This piece closes the foot of a basket's pull-handle sleeve, stops the sleeve at the top of its travel and holds it there until someone pushes the handle down with at most 40 N, shared by two sleeves. From the sleeve's foot and axis: the bore is 13 × 10 mm, with 5 mm holes through its 1 mm side walls at 5.8 mm; a plug inside must land 18 mm up; and at the top of travel a fixed block, 2 mm wide, stands on each side between 13.2 and 15.2 mm out, from the foot to 23 mm above it, with its underside sloping 10° to the sleeve's end. The blocks stand on the basket's wall, whose face lies 0.7 mm behind the axis, and reach 6 mm behind the axis. Ribs 19.7 mm out limit the width, the slot's floor, which reaches 2.5 mm behind the axis, leaves 3 mm below the stowed foot, and 200,000 are needed a year.

It has to anchor, stop and spring, so I mould it in one piece from acetal.

A 3 mm base closes the sleeve and an anchor rises 18 mm into the bore, where its top stops the plug. Two arms with ramped pegs snap into the side holes, and a pull drives the pegs deeper.

Wings at the back reach out under the blocks. Their tops slope 10° to match, so they meet the blocks face to face. A latch stands on each wing, with a nose that lies 1.7 mm over the block's top. The nose's 60° underside lets a firm push spring it off.

Each latch thins from 2.7 mm at the root to 1.7 mm at the tip. That spreads the bending, and leaves room to spring outward before the ribs.

The part in CadQuery (millimetres):

```python
"""Slider. Closes a sleeve's foot. Its wings stop the sleeve at the top of its travel, and the two latches on them hold it up."""

from math import atan, degrees, radians, tan
import cadquery as cq

DRAFT = 0.5
LEAN = 9.5
TUBE_W = 21
TUBE_D = 12
BORE_W = 13
BORE_D = 10
WAIST = 15
INSERT_W = BORE_W - 0.2
INSERT_D = BORE_D - 0.15
ROOT_R = 0.5
RING, HEAD, ARM_T, SLIT, PEG_AT, BARB = 1.5, 2.5, 1.2, 1.5, 5.8, 0.75  # the anchor
SLIDER_L, SLIDER_POST, SLIDER_H, WING_T, WING_H = 18, 4, 3, 3, 6
HOLE_D = 5
LATCH_X, LATCH_L, LATCH_D, LATCH_T, LATCH_TIP, CATCH = 15.2, 23, 4.8, 2.7, 1.7, 1.7  # the latches
LATCH_ANGLE = 60


def slope(angle):
    return tan(radians(angle))


def insert(profile, nose, width=INSERT_W, depth=INSERT_D):
    """A piece that enters the sleeve. Its corners are cut back, and the end at height nose,
    which leads the way, is tapered."""
    section = cq.Sketch().rect(width + 0.1, depth + 0.1).vertices().chamfer(0.7)
    envelope = (
        cq.Workplane("XY", origin=(0, 0, -SLIDER_H))
        .placeSketch(section)
        .extrude(SLIDER_H + nose - 1.5)
    )
    end = (
        cq.Workplane("XY", origin=(0, 0, nose - 1.5))
        .placeSketch(section)
        .extrude(3, taper=degrees(atan(0.4 / 1.5)))
    )
    return profile.intersect(envelope.union(end))


def anchor(length, post):
    """What holds the slider in the sleeve: a ring on z = 0, a post and a head, whose arms point back to the
    sleeve's end, so that a pull drives their ramped pegs deeper into its holes."""
    half = INSERT_W / 2
    radius, root, top, z = HOLE_D / 2 - 0.3, half - 0.3, BORE_W / 2 + BARB, PEG_AT + 0.2  # 0.5 to spare at the catch

    # the gaps between post and arms widen from the middle to the front and back
    flare = TUBE_D / 2 * slope(DRAFT)
    gap_w, gap_h = half - ARM_T - post / 2, length - HEAD - RING
    gap_x, gap_z = post / 2 + gap_w / 2, RING + gap_h / 2
    gap = (
        cq.Sketch()
        .push([(gap_z, gap_x), (gap_z, -gap_x)])
        .rect(gap_h + 2 * flare, gap_w + 2 * flare)
        .reset()
        .vertices(">X")
        .fillet(ROOT_R + flare)
    )
    front = cq.Workplane("ZX", origin=(0, -TUBE_D / 2, 0))
    gaps = front.placeSketch(gap).extrude(TUBE_D, taper=DRAFT)
    slits = (
        cq.Workplane("ZX", origin=(0, -TUBE_D / 2, 0))
        .pushPoints([(RING + SLIT / 2, half), (RING + SLIT / 2, -half)])
        .rect(SLIT + 2 * flare, 4)
        .extrude(TUBE_D, taper=DRAFT)
    )
    profile = (
        cq.Workplane("XZ")
        .center(0, (length - 1) / 2)
        .rect(INSERT_W, length + 1)
        .extrude(INSERT_D / 2, taper=DRAFT)
        .cut(gaps)
        .cut(slits)
    )
    profile = cq.Workplane(obj=profile.val()).mirror("XZ", union=True)

    ramp = (
        cq.Workplane("XZ")
        .polyline([(root, z - radius - 1), (top, z - radius - 1), (top, z - 1), (root, z + radius + 1)])
        .close()
        .extrude(HOLE_D, both=True)
    )
    peg = (
        cq.Workplane(cq.Plane(origin=(0, 0, z), xDir=(0, 0, 1), normal=(1, 0, 0)))
        .circle(radius)
        .extrude(TUBE_W / 2)
        .intersect(ramp)
    )
    pegs = cq.Workplane(obj=peg.val()).mirror("YZ", union=True)
    return insert(profile, length).union(pegs)


back, inner, rise = TUBE_D / 2, LATCH_X + 0.3, 1 / slope(LATCH_ANGLE)
nose, nose_z = LATCH_X - CATCH, LATCH_L + CATCH * rise

# the wings' top lies level, like the blocks that it meets
wing = (
    cq.Workplane("YZ")
    .polyline([(back, 0), (back - WING_T, -WING_T * slope(LEAN + DRAFT)), (back - WING_T, 0.1 - WING_H), (back, -WING_H)])
    .close()
    .extrude(inner + LATCH_T / 2)
)

latch = (
    cq.Workplane("XZ", origin=(0, back, 0))
    .polyline([(inner, -WING_H), (inner + LATCH_T, -WING_H), (inner + LATCH_T, 0), (inner + LATCH_TIP, nose_z + 4),
               (inner, nose_z + 4)])
    .close()
    .extrude(LATCH_D, taper=DRAFT)
)
catch = (
    cq.Workplane("XZ", origin=(0, back, 0))
    .polyline([(nose, nose_z), (inner + 1, LATCH_L - 1.3 * rise), (inner + 1, nose_z + 4), (inner, nose_z + 4),
               (nose, nose_z + 2)])
    .close()
    .extrude(LATCH_D, taper=DRAFT)
)

base = (
    cq.Workplane("XZ", origin=(0, back, 0))
    .center(0, -SLIDER_H / 2)
    .rect(WAIST, SLIDER_H)
    .extrude(TUBE_D, taper=DRAFT)
)

slider = (
    wing.union(latch.union(catch))
    .mirror("YZ", union=True)
    .union(base)
    .union(anchor(SLIDER_L, SLIDER_POST))
)

# clears the gate scar of the plug, which stops on this face
slider = slider.cut(cq.Workplane("XY", origin=(0, 0, SLIDER_L)).box(3, TUBE_D, 1))

result = slider
```
